We need 8 a year of the outer layer of a small crawling robot's leg; two of them flank a 3 mm middle layer and, at the bottom, a foot that folds. Measured from the hip axis, the layer turns on a fixed M4 screw there, carries the foot's M4 pivot screw 48 mm below, and clamps an M4 terminal screw 13 mm below, where a wire pulls rearward with 8.7 N. A rubber band 1.6 mm wide hooks round the leg's front about 12 mm above the hip and pulls rearward with up to 3.7 N, the foot has a socket of 5.3 mm radius round its pivot and stops against the leg's front edge, and the toe, 67 mm from the hip, pushes with 1.5 N.

The foot's socket sets the width. A 10 mm strip with a round end of 5 mm radius turns in it with 0.3 mm to spare, and its straight front edge serves as the foot's stop.

I laser cut it from 3 mm plywood. The weakest section is at the terminal hole: the toe's 1.5 N at 54 mm gives 81 N mm, and two sides with 4.3 mm holes have 92 mm³ of section modulus, so the stress is 0.9 MPa.

At the hip the strip widens forward into a head, to make room for a notch 3.5 mm high and 4.6 mm deep. The band drops into it and can't slide up or down as the leg swings. Hip and ankle holes are reamed to 4.1 mm to keep play low, with a 0.3 mm lead-in on the face where the screws enter. The terminal hole is only clamped, so it stays at 4.3 mm as cut.

CAD program (CadQuery, mm):

```python
"""Leg side."""

import cadquery as cq

PLY = 3
M4_CLEAR = 4.3
M4_PIVOT = 4.1
LEAD_IN = 0.3  # at each pivot, on the face at z = 0, where the screws enter
LEG_WIDTH = 10
LEG_LENGTH = 48  # hip to ankle
WIRE_ARM = 13  # hip to terminal screw
LEG_TOP = 15.3
HEAD_FRONT, HEAD_REAR = -7.4, 0.4
BROW, THROAT, NAPE = 3, -3.8, 6  # heights at which the head's slopes end
NOTCH_LOW, NOTCH_HIGH, NOTCH_FLOOR = 10, 13.5, -2.8

half = LEG_WIDTH / 2
side = (
    cq.Workplane("XY")
    .polyline([
        (half, -LEG_LENGTH), (half, NAPE), (HEAD_REAR, LEG_TOP), (HEAD_FRONT, LEG_TOP),
        (HEAD_FRONT, NOTCH_HIGH), (NOTCH_FLOOR, NOTCH_HIGH), (NOTCH_FLOOR, NOTCH_LOW), (HEAD_FRONT, NOTCH_LOW),
        (HEAD_FRONT, BROW), (-half, THROAT), (-half, -LEG_LENGTH),
    ])
    .threePointArc((0, -LEG_LENGTH - half), (half, -LEG_LENGTH))
    .close()
    .extrude(PLY)
)

side = side.faces(">Z").workplane(origin=(0, 0, 0)).pushPoints([(0, -WIRE_ARM)]).hole(M4_CLEAR)

# Reamed holes with a lead-in on the face at z = 0; seen from below, y runs down the leg
side = (
    side.faces("<Z")
    .workplane(origin=(0, 0, 0))
    .pushPoints([(0, 0), (0, LEG_LENGTH)])
    .cskHole(M4_PIVOT, M4_PIVOT + 2 * LEAD_IN, 90)
)

result = side
```
